The outer side of a laser cutter's service bay is a wall with a doorway, through which electrical units are reached, the largest 241 mm tall over its mounting ears and 115 mm wide. It fits inside a curved cover with 1537 mm between its ends, 318.5 mm of height and 48.5 mm radii at the upper corners. From the middle of the wall's lower edge: a frame pad, 150 mm wide and 10 mm high, passes through the wall at the centre, its underside level with that edge. A 6 kg door, 1456 mm wide, covers heights 34 to 290, and hangs on three hinges at 0 and ±620, whose screws lie 12 mm either side of each, 21 up. As the door is lifted from level, its friction stay, set to 150 N, pulls one end hinge outward with 95 N. A door switch needs two M4 studs, at ±11, 295 up. No direct path for laser light may remain round the shut door. Each machine has two, so 40 a year.

Everything here is flat, so two laser-cut blanks do the whole job. The wall is 1.5 mm DC01, with its outline cut to the cover's inside, less 0.3 mm at the ends, the top and the corners, and welded along the edge. Without that gap it would not drop in.

The doorway is 1420 x 237 mm, so the largest unit passes lying on its side. The door overlaps it by 18 mm at each end, 15 mm at the top and 4 mm at the bottom, so no straight line leads out. Corner radii of 15 mm spare the narrow frame from cracks.

What remains is 38 mm below the opening, but 27 mm over the notch, 43.2 mm above and 58.2 mm at the ends. The lower strip is just deep enough for the hinges, whose tapping screws bite in 2.8 mm holes, but a single sheet is too thin to carry them. The stay's 95 N, 90 mm from the doorway's end, bends it there with 95 x 90 x (1330/1420)² = 7500 N mm; on 38 x 1.5²/6 = 14.25 mm³ that would be about 530 MPa, and DC01 yields at 140 to 280. So a second 1.5 mm strip, 38 mm high with the same notch and hinge holes, lies behind it from end to end, stitch-welded along both edges, but without a break from each end hinge out to the wall's end. Between stitches the two sheets would bend singly there, at up to 7500 / (2 x 14.25) = 263 MPa; the 3 mm together see 132 MPa. The upper one holds the switch's two pressed studs. A notch 156 x 11 mm clears the frame pad by 3 mm at each side and 1 mm above. The pattern is symmetrical, so the same wall fits both sides.

The model, in FreeCAD:

```python
"""Pod wall, drawn flat: y is up from the middle of its lower edge, and its outer face is at z = 0."""

import FreeCAD as App
import Part
from FreeCAD import Vector

PILOT = 2.8  # hole for an ST3.5 tapping screw
SHEET = 1.5
FIT = 0.3  # gap to the cover's inside, so that the wall drops in
CAR_L = 1540
CAR_LOW = 650
CAR_TOP = 970
CAR_R = 50
CAR_H, CAR_MID = CAR_TOP - CAR_LOW, CAR_L / 2
DOORWAY_L = 1420
DOORWAY_Z = (688, 925)
DOOR_AXIS_Z = 683
DOOR_HINGES = (-620, 0, 620)
DOOR_HINGE = dict(length=40, leaf=18, holes=(12, 12))
PAD_T = 10
GUARD_HOLES = [(-11, 19), (11, 19)]
DOOR_SWITCH_Z = DOORWAY_Z[1] + 1


def both(size, middle=0):
    return middle - size / 2, middle + size / 2


def holes(d, starts, depth):
    """Cutters that go down from the outer face."""
    return [Part.makeCylinder(d / 2, depth, Vector(x, y, -depth)) for x, y in starts]


def box(xs, ys, zs):
    return Part.makeBox(xs[1] - xs[0], ys[1] - ys[0], zs[1] - zs[0], Vector(xs[0], ys[0], zs[0]))


def upright_edges(shape):
    return [e for e in shape.Edges if abs(e.Vertexes[0].Z - e.Vertexes[1].Z) > 0.1]


def hinge_holes(hinge, places, way):
    """Screw places (along the axis, across it) of the leaves on one side of a row of hinges."""
    return [(place + u, way * hinge["holes"][1]) for place in places for u in both(2 * hinge["holes"][0])]


half, top, r, notch = CAR_MID - SHEET - FIT, CAR_H - SHEET - FIT, CAR_R - SHEET - FIT, PAD_T + 1
wall = box((-half, half), (0, top), (-SHEET, 0))
wall = wall.makeFillet(r, [e for e in upright_edges(wall) if e.CenterOfMass.y > top / 2])

low, high = (z - CAR_LOW for z in DOORWAY_Z)
doorway = box(both(DOORWAY_L), (low, high), (-SHEET, 0))
doorway = doorway.makeFillet(15, upright_edges(doorway))
wall = wall.cut(doorway)

# A second strip, welded on behind, helps to carry the hinges
strip = box((-half, half), (0, low), (-2 * SHEET, -SHEET))
wall = wall.fuse(strip).removeSplitter()
wall = wall.cut(box((-78, 78), (0, notch), (-2 * SHEET, 0)))

cutters = holes(PILOT, [(x, DOOR_AXIS_Z - CAR_LOW + v) for x, v in hinge_holes(DOOR_HINGE, DOOR_HINGES, -1)], 2 * SHEET)
cutters += holes(4, [(u, DOOR_SWITCH_Z - CAR_LOW + v) for u, v in GUARD_HOLES], SHEET)

result = wall.cut(cutters).removeSplitter()
Part.show(result)
```
